Behind a robot's wrist, a sheet-metal channel with a small circuit board hangs by one end only, and this block fills that end and holds it. The channel is 37.6 mm wide inside, with walls 17 mm high and bends that end 2.7 mm above its outer face; its walls have 3.4 mm holes, 9 mm above that face, at 4 and 12 mm from the end. Two M4 screws, 12 mm apart and in line with the channel, come through from the rear, midway between the walls and also 9 mm above the face. They clamp the block against a 3 mm plate. A caught cable may pull with 20 N, 44 mm from the middle of the wall holes. Five a year, indoors.

The tug gives 20 × 0.044 = 0.88 N m. Shared between both walls, with screws 8 mm apart, that is 0.44 / 0.008 = 55 N a screw. The tug itself adds 20 / 4 = 5 N, so the worst screws carry 60 N, easy for M3 in aluminium.

A plain milled block of 6061, 37.4 × 12.6 × 16 mm, does the job. It slides between the walls with 0.1 mm a side. Its 12.6 mm thickness is centred on the screws, so it starts where the bends end and bears only on flat wall. The 16 mm length puts each wall screw's axis 4 mm from the nearer face, which leaves 2.5 mm of metal beyond the screw.

The M4 screws pass through 4.5 mm holes along the block. The M3 threads enter from both ends, 6 mm deep. Even the drill's tip stops 2 mm short of the M4 holes, so all holes can lie in one plane and the block stays thin.

CAD program (build123d, mm):

```python
"""Housing block. z runs along the channel from its end, where the plate lies; x = 0 is 9 mm above the channel's outer face, and y = 0 midway between its walls."""

from build123d import *

PITCH = {2.5: 0.45, 3: 0.5, 4: 0.7, 5: 0.8, 6: 1, 12: 1}
CLEAR = {2.5: 2.9, 3: 3.4, 4: 4.5, 5: 5.5, 6: 6.6}
HOUSING_R = 56
HOUSING_BLOCK = (16, 37.4, 12.6)
HOUSING_MID = 9
Y = Vector(0, 1, 0)


def on(way, *points):
    return [Location(Plane(point, z_dir=way)) for point in points]


def flat(points, z=0):
    return [Pos(x, y, z) for x, y in points]


OUTRIGGERS = [(HOUSING_R - HOUSING_MID, y) for y in (-6, 6)]
HOUSING_HOLES = (4, 12)


def section(*points):
    """Half the section of a round piece, from (diameter, z) points."""
    return Face(Wire.make_polygon([(d / 2, 0, z) for d, z in points]))


def cut(places, *steps):
    """Takes a round hole, from (diameter, depth) points, out of the piece in work."""
    tool = Solid.revolve(section((0, 0), *[(d, -depth) for d, depth in steps]), 360, Axis.Z)
    with Locations(*places):
        add(tool, mode=Mode.SUBTRACT)


def drill(places, d, depth):
    cut(places, (d, 0), (d, depth), (0, depth))


def tap(places, d, depth):
    """A blind thread, drilled three pitches deeper."""
    core, drilled = d - PITCH[d], depth + 3 * PITCH[d]
    cut(places, (d, 0), (d, depth), (core, depth), (core, drilled), (0, drilled + 0.3 * core))


def block(x, y, z, mode=Mode.ADD):
    """A box between the given limits."""
    with Locations((x[0], y[0], z[0])):
        Box(x[1] - x[0], y[1] - y[0], z[1] - z[0], align=Align.MIN, mode=mode)


def both(size):
    return -size / 2, size / 2


length, width, height = HOUSING_BLOCK
with BuildPart() as piece:
    block(both(height), both(width), (0, length))
    drill(flat([(0, y) for _, y in OUTRIGGERS], length), CLEAR[4], length)
    for s in (-1, 1):
        tap(on(Y * s, *[(0, s * width / 2, z) for z in HOUSING_HOLES]), 3, 6)

result = piece.part
```
